A thin stainless tube, 14 mm outside, guards the wiring that runs through a hollow motor shaft. The tube is fixed only at its far end and turns slowly with the robot, ±175° at up to 145°/s, while the shaft around it, bored 15 mm, spins at up to 2,400 rpm. Design the piece that keeps the tube's free end from touching the shaft. It sits in the motor's rear cover, in a 19.1 mm bore: from the cover's outer face the spinning shaft ends 3 mm in and the tube 0.5 mm in. Side load from the wires is a few newtons, grease can't be renewed there, and 2,400 are needed a year.

The tube has 0.5 mm of room inside the spinning shaft, so its end needs a steady ring with much less play. I give the ring a 14.2 mm bore. The tube can then move 0.1 mm off centre before the bush carries it.

The tube turns slowly under a light load, so a plain bearing is enough. Brass C360 runs against stainless steel without grease and is quick to turn from bar.

The bush is 2.6 mm long. That leaves 0.4 mm to the end of the spinning shaft and still supports 1.6 mm of the tube, clear of the bore's chamfer. Outside it is 19.04 mm, which leaves a thin film for retaining compound in the 19.1 mm bore. No shoulder or screw is needed.

The tube arrives from inside the motor, so the bore's 0.5 mm chamfer is on that end. A 0.3 mm chamfer outside helps the bush into the cover.

CAD program (CadQuery, mm):

```python
"""J1 bush. In the rear of a hollow servo, it keeps the sleeve's free end off the motor shaft. The bush is set in the cover with retaining compound; the sleeve turns freely in it."""

import cadquery as cq

GEAR_BORE = 14
PILOT_PLAY = 0.03  # off the bush's radius, for the retaining compound
SHAFT_D = 19
SHAFT_PLAY, BUSH_L = 0.05, 2.6
LEAD_IN = 0.5

r, bore = SHAFT_D / 2 + SHAFT_PLAY - PILOT_PLAY, GEAR_BORE / 2 + 0.1
outside = [(r, 0), (r, BUSH_L - 0.3), (r - 0.3, BUSH_L)]
inside = [(bore, 0), (bore, BUSH_L - LEAD_IN), (bore + LEAD_IN, BUSH_L)]

bush = (
    cq.Workplane("XZ")
    .polyline([*outside, *inside[::-1]])
    .close()
    .revolve(360, (0, 0, 0), (0, 1, 0))
)

result = bush
```
